This part shuts in the encoder at the back of a motor and carries the feedback socket. Datum: the axis, at the flat face of the shield that it is screwed to; it extends backward, y is up, and x points left as seen from behind.

The shield's face is flat up to 64 above the axis. It has a pilot 69.6 across and 3 high, and blind M4 threads at (36.5, 24) and its quarter turns. The M4 x 16 screws may enter 7 mm. A 1.5 mm rubber gasket seals the joint and wants 1.2 mm of room.

The encoder is 48 across, and 68 over the feet that are screwed to the pilot. With its looped lead it reaches 48 mm back. The socket looks up: flange 38 square, M3 x 8 screws on a 30 mm square entering 4 mm, tail 25 across and 10 long with its solder cups, and a 29 x 1.5 O-ring underneath.

Stay within 60 mm behind the datum, with the socket's seat at most 65 above the axis. Coolant spray, IP65. Make 20,000 a year.

A hollow shape with a side opening, in this number, suits die casting in A380. One slide forms the socket's hole.

The barrel is 76 mm outside with a 70 mm bore, so its walls are 3 mm at the mouth, and it is 52 long with a 3 mm end. That just clears the looped lead. A boss 40.6 wide rises to 57.5 above the axis and gives the 38 mm socket a flat seat. Its roof is 8 mm thick, so the M3 holes, drilled 6.6 deep, stay blind.

The joint face is sunk 1.2 mm for the gasket, and the four screw pads are left standing. These pads meet the shield metal to metal, so tightening cannot crush the rubber. The ears under the M4 heads are 9 mm thick, which lets a 16 mm screw enter 7 mm. Two scallops beside the bosses give the driver room. Finned blocks flank the barrel. The long outside faces have 1° of draft.

The model, in CadQuery:

```python
"""Encoder cover. Origin: on the axis, level with the pads that lie on the shield."""

import math
import cadquery as cq

FLANGE_T = 14
BODY_L = 166
STOCK = 0.5  # on cast faces that are machined
DRAFT_OUT = 1.5
DRAFT_IN = 2.5
DRAFT_DEEP = 1
CAST_R, ROOT_R = 1.5, 0.6
TAP_DRILL = {3: 2.5, 4: 3.3, 5: 4.2, 6: 5}
CLEARANCE = {3: 3.4, 4: 4.5, 5: 5.5}
DRILL_POINT = 140
SOCKET_ORING = (29, 1.5)
ORING_GROOVE_W = 2
FACE_GROOVE_DEPTH = 1.2
GASKET_GAP = 1.2
GASKET_SEAT_W, GASKET_SEAT_D = 41, 77
SOCKET_TAPPED, SOCKET_DRILLED = 5.8, 6.6  # blind; the screws enter 4.3 at most
HOUSING_L = 89
SHIELD_T = 11
BARREL_D, COVER_BORE, COVER_END_T, COVER_EDGE_R = 76, 70, 3, 2.5
COVER_BASE_T, COVER_HALF, COVER_SCREW, EAR = 9, 42, (36.5, 24), 5.5
BOSS_W, BOSS_L, BOSS_TOP, BOSS_WALL, BOSS_ROOF = 40.6, 41, 57.5, 2.6, 8
FIN_L, FIN_SPAN, FIN_GAPS, FIN_GAP_W = 40, (-15.3, 27.3), (-11, 11, 17, 23), 3.4
SCALLOP_D = 9.4
SOCKET_HOLES = 30
SOCKET_CUTOUT = 25.4
HOUSING_X = -FLANGE_T
SHIELD_X = HOUSING_X - HOUSING_L
COVER_X = SHIELD_X - SHIELD_T
COVER_L = BODY_L + COVER_X


def tan(degrees):
    return math.tan(math.radians(degrees))


x, y = COVER_SCREW
COVER_SCREWS = [(x, y), (-y, x), (-x, -y), (y, -x)]
COVER_TOP = cq.Plane(origin=(0, BOSS_TOP, -BOSS_L / 2), xDir=(0, 0, 1), normal=(0, 1, 0))


def turned(body, degrees):
    return body.rotate((0, 0, 0), (0, 0, 1), degrees)


def block(x0, x1, y0, y1, radius, depth, corners=None):
    """A drafted block from the stock on the seat down to the depth."""
    return (
        cq.Workplane("XY", origin=((x0 + x1) / 2, (y0 + y1) / 2, STOCK))
        .sketch()
        .rect(x1 - x0, y1 - y0)
        .vertices(corners)
        .fillet(radius)
        .finalize()
        .extrude(-depth - STOCK, taper=DRAFT_DEEP)
    )


def drafted(d, length, draft, start, direction):
    """A cone that is d across at its start and narrows along the direction."""
    return cq.Workplane(obj=cq.Solid.makeCone(
        d / 2, d / 2 - length * tan(draft), length, cq.Vector(*start), cq.Vector(*direction)))


def round_piece(top_r, end_r, end_z, edge_r):
    """A drafted round piece from the stock on the seat, with its far edge rounded."""
    return (
        cq.Workplane("XZ")
        .polyline([(0, STOCK), (top_r, STOCK), (end_r, end_z), (0, end_z)])
        .close()
        .revolve()
        .faces("<Z")
        .edges()
        .fillet(edge_r)
    )


def tapped(size, thread, drilled):
    """The room of a tapped hole that enters at z = 0 toward -Z."""
    core = TAP_DRILL[size] / 2
    return (
        cq.Workplane("XZ")
        .polyline([(0, 0), (size / 2, 0), (size / 2, -thread), (core, -thread), (core, -drilled),
                   (0, -drilled - core / tan(DRILL_POINT / 2))])
        .close()
        .revolve()
    )


def cover_casting():
    # Two finned blocks
    fins = block(-COVER_HALF, -BOSS_W / 2 + 2, *FIN_SPAN, 0.9, FIN_L)
    near, far = FIN_GAP_W / 2, FIN_GAP_W / 2 + FIN_L * tan(DRAFT_DEEP)
    for gap_y in FIN_GAPS:
        gap = (
            cq.Workplane("YZ")
            .polyline([(gap_y - near, -COVER_BASE_T), (gap_y + near, -COVER_BASE_T),
                       (gap_y + far, -COVER_BASE_T - FIN_L), (gap_y - far, -COVER_BASE_T - FIN_L)])
            .close()
            .extrude(-COVER_HALF - 2)
        )
        fins = fins.cut(gap)
    casting = fins.union(turned(fins, 180))

    # The bosses
    casting = casting.union(
        block(-BOSS_W / 2, BOSS_W / 2, -COVER_HALF, BOSS_TOP + 2 * STOCK, 1, BOSS_L, "<Y"))
    for screw in COVER_SCREWS[1::2]:  # room for the driver beside the bosses
        casting = casting.cut(
            drafted(SCALLOP_D, COVER_L - COVER_BASE_T, -DRAFT_DEEP, (*screw, -COVER_BASE_T), (0, 0, -1)))

    # Four screw ears
    inner, top, ear_r = BOSS_W / 2 - 2, COVER_SCREW[1] + EAR, EAR - 0.5
    ear = (
        cq.Workplane("XY", origin=(0, 0, STOCK))
        .moveTo(inner, 0)
        .lineTo(COVER_HALF, 0)
        .lineTo(COVER_HALF, top - ear_r)
        .tangentArcPoint((COVER_HALF - ear_r, top), relative=False)
        .lineTo(inner, top)
        .close()
        .extrude(-COVER_BASE_T - STOCK, taper=DRAFT_DEEP)
    )
    for quarter in (0, 90, 180, 270):
        casting = casting.union(turned(ear, quarter))

    casting = casting.union(
        round_piece(BARREL_D / 2, BARREL_D / 2 - COVER_L * tan(DRAFT_DEEP), -COVER_L, COVER_EDGE_R))
    casting = (
        casting.edges()
        .filter(lambda e: abs(e.BoundingBox().zlen - FIN_L + COVER_BASE_T) < 0.2
                and math.hypot(e.Center().x, e.Center().y) < BARREL_D / 2)
        .fillet(ROOT_R)  # the fins' roots
    )

    # Hollow, with the bosses cored out
    half = BOSS_W / 2 - BOSS_WALL
    return (
        casting
        .cut(round_piece(COVER_BORE / 2 + 0.05, COVER_BORE / 2 - COVER_L * tan(DRAFT_OUT),
                         COVER_END_T - COVER_L, CAST_R))
        .cut(block(-half, half, BOSS_WALL - COVER_HALF, BOSS_TOP - BOSS_ROOF, CAST_R, BOSS_L - BOSS_WALL))
        .cut(drafted(SOCKET_CUTOUT + 1, BOSS_ROOF + 5, DRAFT_IN, (0, BOSS_TOP + 2, -BOSS_L / 2), (0, -1, 0)))
    )


def gasket_seat():
    """The cover's seat is sunk for the gasket, all but the pads that its screws draw onto the shield."""
    return (
        cq.Workplane("XY")
        .circle(GASKET_SEAT_D / 2)
        .extrude(-GASKET_GAP)
        .union(cq.Workplane("XY")
               .center(0, (BOSS_TOP - COVER_HALF) / 2)
               .rect(GASKET_SEAT_W, BOSS_TOP + COVER_HALF)
               .extrude(-GASKET_GAP))
        .union(cq.Workplane("XY").rect(2 * COVER_HALF, GASKET_SEAT_W).extrude(-GASKET_GAP))
    )


# The seat and the top of the bosses are machined flat
machined = cq.Workplane("XY").box(120, 120, 60, centered=(True, False, False)).translate((0, BOSS_TOP - 120, -60))
cover = cover_casting().intersect(machined)

cover = cover.cut(
    cq.Workplane("XY").pushPoints(COVER_SCREWS).circle(CLEARANCE[4] / 2).extrude(-COVER_BASE_T))
cover = cover.cut(gasket_seat())

# Under a receptacle; the O-ring hugs its inner wall
cover = cover.cut(
    cq.Workplane(COVER_TOP)
    .circle(SOCKET_ORING[0] / 2 + ORING_GROOVE_W)
    .circle(SOCKET_ORING[0] / 2)
    .extrude(-FACE_GROOVE_DEPTH)
)
socket_screw = tapped(3, SOCKET_TAPPED, SOCKET_DRILLED).val()
cover = cover.cut(
    cq.Workplane(COVER_TOP)
    .rarray(SOCKET_HOLES, SOCKET_HOLES, 2, 2)
    .eachpoint(lambda loc: socket_screw.moved(loc), True)
)

result = cover
```
